Both pedals of a rowing machine sit on one cross shaft. Measured from the machine's centre plane, it passes through a welded steel tube with a 13 mm bore that ends 86 mm out on each side. Beyond the tube comes a plastic pedal, 120 mm wide, also bored 13 mm, which ends at 206 mm. A foot pushes with up to 450 N at the middle of each pedal, thousands of times a week. The pedals must be held on at their outer ends without being squeezed, come off with a spanner, and leave nothing sharp near the ankles. The room is dry, but sweat gets there. Our lathe can't take work longer than 300 mm. Quantity: 3,000 a year.

Each foot loads the shaft 60 mm outside the tube, so the bending there is 450 × 0.06 = 27 Nm. A 12.7 mm bar slips into the 13 mm bores and sees 134 MPa. I take C45 rather than mild steel, to leave more room for kicks and fatigue, and zinc plate it against sweat.

The shaft is 443 mm long, too long for the lathe. It is therefore cut from bright bar and clamped still, while a turning hollow mill brings each end down to 10 mm with a square shoulder and a die head then threads it, which keeps the shape to one plain diameter and two M10 ends 15 mm long.

The shoulders stand 206.5 mm from the centre, 0.5 mm outside the pedals. The nuts tighten against these shoulders through their washers, so they can be done up hard without gripping the plastic. Cap nuts cover the thread ends.

The model, in CadQuery:

```python
"""Pedal shaft."""

import cadquery as cq

PEDAL_Y = 146
PEDAL_W = 120
PEDAL_SHAFT_D = 12.7
PEDAL_THREAD = 15
PEDAL_END = PEDAL_Y + PEDAL_W / 2 + 0.5  # the nuts tighten on the shaft's shoulders

end, r = PEDAL_END + PEDAL_THREAD, PEDAL_SHAFT_D / 2

result = (
    cq.Workplane("XY")
    .cylinder(2 * end, 5)
    .faces("|Z")
    .edges()
    .chamfer(1)
    .union(cq.Workplane("XY").cylinder(2 * PEDAL_END, r))
)
```
